- Carries 120 kg of tooling on a linear axis; peak thrust 3.84 kN.
- Datum: its middle; heights from the module's underside.
- Four guide blocks at x ±60, y ±60, 44 wide, tops at 64, M5 threads at ±16 and ±18.
- Tooling at height 115: M8 at x ±93, y ±45 and ±80; 8 mm pins at x ±93, y 0.
- A fixed cover lies between: x ±83, from height 88 up. Inside it is free to height 110 within x ±46, and to 95 beyond ±62. Base walls reach 68.
- Nut housing below, 66 wide, top at 83: M6 at x ±26, y ±22; 6 mm dowels at x ±26, y 0. Its grease fitting, 8 across flats, points left at y 11, height 77. A grease drilling in its top, at x -23.6, y 11, has an O-ring 7 across that seals on the carriage.
- Bumpers on the fixed supports strike it with up to 10 kN, 72 from its middle, within x ±28, heights 83 to 107. As the bumpers give, the supports follow to 87 from its middle, up to 64 wide and to height 107.
- Magnets 40 x 10 x 4 face down at x ±93, y -45; a sensor flag sits on the right side, M3 at y ±20, height 86.
- 400 a year.

Tooling sits outside the cover and the blocks inside it, so the section is a thick deck with a wing turned up at each edge. That is constant along the length: a solid 6063-T6 extrusion, cut to 200, then milled on its seats and for its bays and pockets.

The deck is 22 thick over the blocks' outer half and rises to height 107 in the middle, 3 under the cover. The wings are 16 wide and start at 70, 2 above the base walls.

A shoulder locates the left blocks. The right one is cut back 0.2, so those blocks settle before they are tightened.

Both ends have a bay 28 deep, whose back wall meets the bumpers; this keeps the whole axis short. The grease fitting passes through a 10.5 hole into a niche in the left wing, where a grease gun reaches it. The magnets lie in pockets under the wings, clear of the M8 threads above.

The model, in build123d:

```python
"""Carriage."""

import math
from build123d import *

WIDTH = 202
HEIGHT = 115  # to the top of the wings
AXIS_Z = 58  # screw and motor
SIDE = WIDTH / 2
LEAD_IN = 0.5  # chamfer of seats, pilots and dowel holes
PITCH = {2: 0.4, 2.5: 0.45, 3: 0.5, 4: 0.7, 5: 0.8, 6: 1, 8: 1.25}
TAP_DRILL = {3: 2.5, 4: 3.3, 5: 4.2, 6: 5, 8: 6.8}
CLEARANCE = {2: 2.4, 3: 3.4, 4: 4.5, 5: 5.5, 6: 6.6, 8: 9}
COUNTERBORE = {4: 8, 5: 9.5, 6: 11, 8: 15}
DRILL_POINT = 140
DOWEL_D, DOWEL_L = 6, 16  # ISO 2338, half in each piece
DOWEL_DEEP = DOWEL_L / 2 + 0.5
LOCATING_D = 8  # H7 holes for the user's dowels, in wings and base
WALL_Z = 68
RAIL_Z = 34
RAIL_X = 60
BLOCK_Y = 60  # each side of the carriage's middle
BLOCK_W = 44
BLOCK_H = 30
BLOCK_HOLES = [(i * 16, j * 18) for i in (-1, 1) for j in (-1, 1)]
BLOCKS = [(s * RAIL_X, j * BLOCK_Y) for j in (-1, 1) for s in (-1, 1)]
CARRIAGE_L = 200
WING_W, WING_Z = 16, WALL_Z + 2
WING_X = SIDE - WING_W / 2
WING_HOLES = [(s * WING_X, y) for s in (-1, 1) for y in (-80, -45, 45, 80)]  # M8
FIXTURE_HOLES = [(x, y) for x, y in WING_HOLES if abs(y) > CARRIAGE_L / 4]  # the outer four go through, for the fixture's M5 screws
WING_LOCATING = [(-WING_X, 0), (WING_X, 0)]
WING_THREAD, WING_LOCATING_DEEP = 16, 12
SEAT_Z = RAIL_Z + BLOCK_H
DATUM_X, DATUM_DROP = RAIL_X - BLOCK_W / 2, 5  # the left blocks' datum edge
DATUM_PLAY = 0.2  # the right blocks float until they are tightened
DECK_Z, DECK_X = 86, 62
HUMP_Z, HUMP_X = 107, 45
TUNNEL_X = 34
BAY_L, BAY_R = 28, 6.5  # the tunnel's roof is cut back at both ends, to let the bumpers and their supports in
BLOCK_SCREWS = [(x + u, y + v) for x, y in BLOCKS for u, v in BLOCK_HOLES]  # M5
BLOCK_SCREW_Z = SEAT_Z + 15
NUT_HOUSING_H = 50
TUNNEL_Z = AXIS_Z + NUT_HOUSING_H / 2
NUT_HOUSING_SCREWS = [(i * 26, j * 22) for i in (-1, 1) for j in (-1, 1)]  # M6
NUT_HOUSING_DOWELS = [(-26, 0), (26, 0)]
NUT_HOUSING_SCREW_Z = TUNNEL_Z + 10
GREASE_Y, GREASE_Z = 11, 77  # the nipple's line, from the carriage's middle and above the underside
EXTENSION_HOLE_D = 10.5
NICHE_W, NICHE_DEEP, NICHE_TOP, NICHE_R = 20, 14, GREASE_Z + 9, 4.5  # the nipple lies sunk in the wing, with room for the gun's coupler
FLAG_THREAD = 6.5
FLAG_HOLES = [(-20, 86), (20, 86)]  # M3
MAGNET_W, MAGNET_L, MAGNET_T, MAGNET_Y = 10, 40, 4, -45  # long enough to keep its limit tripped to the end of the bumpers' give
MAGNET_HOLES_Y, MAGNET_THREAD = (-10, 10), 7
MAGNET_POCKET, MAGNET_SEAT_Z = (MAGNET_W + 1, MAGNET_L + 10), WING_Z + MAGNET_T + 0.5
MAGNETS = [(-WING_X, MAGNET_Y), (WING_X, MAGNET_Y)]
MAGNET_SCREWS = [(x, y + v) for x, y in MAGNETS for v in MAGNET_HOLES_Y]  # M3
HIGH = (Align.CENTER, Align.CENTER, Align.MAX)


def on_top(spots, z):
    return [Location((x, y, z)) for x, y in spots]


def on_bottom(spots, z):
    return [Location((x, y, z), (180, 0, 0)) for x, y in spots]


def on_side(spots, x, y=0):
    """On a face that looks toward +x; spots are y and z."""
    return [Location((x, y + u, v), (0, 90, 0)) for u, v in spots]


def on_left(spots, x, y=0):
    return [Location((x, y + u, v), (0, -90, 0)) for u, v in spots]


def across(y):
    """The section plane at y; an extrusion from it runs toward -y."""
    return Plane.XZ.offset(-y)


def both_sides(right):
    """Corners (x, z, radius) of a symmetric outline, from those of its right half."""
    return right + [(-x, z, r) for x, z, r in reversed(right)]


def outline(corners):
    """A face through corners (x, y, radius), given anticlockwise."""
    with BuildSketch() as face:
        Polygon(*[c[:2] for c in corners], align=None)
        for radius in {c[2] for c in corners} - {0}:
            spots = [Vector(x, y) for x, y, r in corners if r == radius]
            fillet([v for v in face.vertices() if any((Vector(v) - s).length < 1e-6 for s in spots)], radius)
    return face.sketch


def turned(profile, axis=Axis.Z):
    """A round body from its half section: radius, and place along z or y."""
    with BuildPart() as body:
        with BuildSketch(Plane.XZ if axis == Axis.Z else Plane.XY):
            Polygon(*profile, align=None)
        revolve(axis=axis)
    return body.part


def drill_point(d):
    return d / 2 / math.tan(math.radians(DRILL_POINT / 2))


def drill_depth(thread, depth):
    return depth + 3 * PITCH[thread]


def tapped(thread, depth):
    """The room of a blind tapped hole, with the drilled end under its thread."""
    core, deep = TAP_DRILL[thread], drill_depth(thread, depth)
    return turned([(0, 0), (0, -deep - drill_point(core)), (core / 2, -deep), (core / 2, -depth), (thread / 2, -depth), (thread / 2, 0)])


def reamed(d, depth):
    """The room of a blind H7 hole with its lead-in."""
    core, deep = d - 0.2, depth + 1
    return turned([(0, 0), (0, -deep - drill_point(core)), (core / 2, -deep), (core / 2, -depth), (d / 2, -depth), (d / 2, -LEAD_IN), (d / 2 + LEAD_IN, 0)])


def counterbored(thread, sink, depth):
    head, hole = COUNTERBORE[thread] / 2, CLEARANCE[thread] / 2
    return turned([(0, 0), (0, -depth), (hole, -depth), (hole, -sink), (head, -sink), (head, 0)])


def carriage_section(stock=0):
    """stock: what the extrusion carries on the wing tops, the block seats and the tunnel's roof."""
    edge, wing, seat = 0.4 if stock else 0, SIDE - WING_W, SEAT_Z - stock
    right = [(TUNNEL_X, TUNNEL_Z - stock, edge), (TUNNEL_X, SEAT_Z - DATUM_DROP, 0.8), (DATUM_X + stock, SEAT_Z - DATUM_DROP, edge), (DATUM_X + stock, seat, edge),
             (wing, seat, edge), (wing, WING_Z, 1.5), (SIDE, WING_Z, 0.8), (SIDE, HEIGHT + stock, edge), (wing, HEIGHT + stock, edge),
             (wing, DECK_Z, 3), (DECK_X, DECK_Z, 5), (HUMP_X, HUMP_Z, 2)]
    return outline(both_sides(right))


with BuildPart() as carriage:
    with BuildSketch(across(CARRIAGE_L / 2)):
        add(carriage_section())
    extrude(amount=CARRIAGE_L)
    with Locations((DATUM_X, 0, SEAT_Z)):
        Box(2 * DATUM_PLAY, CARRIAGE_L, DATUM_DROP, align=HIGH, mode=Mode.SUBTRACT)
    chamfer(carriage.edges().group_by(Axis.Z)[-1], LEAD_IN)
    with Locations(*on_top(WING_HOLES, HEIGHT)):
        add(tapped(8, WING_THREAD), mode=Mode.SUBTRACT)
    with Locations(*on_top(FIXTURE_HOLES, HEIGHT)):
        Hole(CLEARANCE[5] / 2)
    with Locations(*on_top(WING_LOCATING, HEIGHT)):
        add(reamed(LOCATING_D, WING_LOCATING_DEEP), mode=Mode.SUBTRACT)
    with Locations(*on_top(BLOCK_SCREWS, HUMP_Z)):
        add(counterbored(5, HUMP_Z - BLOCK_SCREW_Z, HUMP_Z - SEAT_Z), mode=Mode.SUBTRACT)
    with Locations(*on_top(NUT_HOUSING_SCREWS, HUMP_Z)):
        add(counterbored(6, HUMP_Z - NUT_HOUSING_SCREW_Z, HUMP_Z - TUNNEL_Z), mode=Mode.SUBTRACT)
    with Locations(*on_bottom(NUT_HOUSING_DOWELS, TUNNEL_Z)):
        add(reamed(DOWEL_D, DOWEL_DEEP), mode=Mode.SUBTRACT)
    with BuildSketch(Plane.XY.offset(TUNNEL_Z)):
        with Locations((0, -CARRIAGE_L / 2), (0, CARRIAGE_L / 2)):
            RectangleRounded(2 * TUNNEL_X, 2 * BAY_L, BAY_R)
    extrude(amount=HUMP_Z - TUNNEL_Z, mode=Mode.SUBTRACT)
    with BuildSketch(Plane.XY.offset(NICHE_TOP)):
        with Locations((-SIDE, GREASE_Y)):
            RectangleRounded(2 * NICHE_DEEP, NICHE_W, NICHE_R)
    extrude(amount=WING_Z - NICHE_TOP, mode=Mode.SUBTRACT)
    with Locations(*on_left([(GREASE_Y, GREASE_Z)], -SIDE)):
        Cylinder(EXTENSION_HOLE_D / 2, SIDE - TUNNEL_X, align=HIGH, mode=Mode.SUBTRACT)
    with BuildSketch(Plane.XY.offset(MAGNET_SEAT_Z)):
        with Locations(*MAGNETS):
            RectangleRounded(*MAGNET_POCKET, NICHE_R)
    extrude(amount=WING_Z - MAGNET_SEAT_Z, mode=Mode.SUBTRACT)
    with Locations(*on_bottom(MAGNET_SCREWS, MAGNET_SEAT_Z)):
        add(tapped(3, MAGNET_THREAD), mode=Mode.SUBTRACT)
    with Locations(*on_side(FLAG_HOLES, SIDE)):
        add(tapped(3, FLAG_THREAD), mode=Mode.SUBTRACT)

result = carriage.part
```
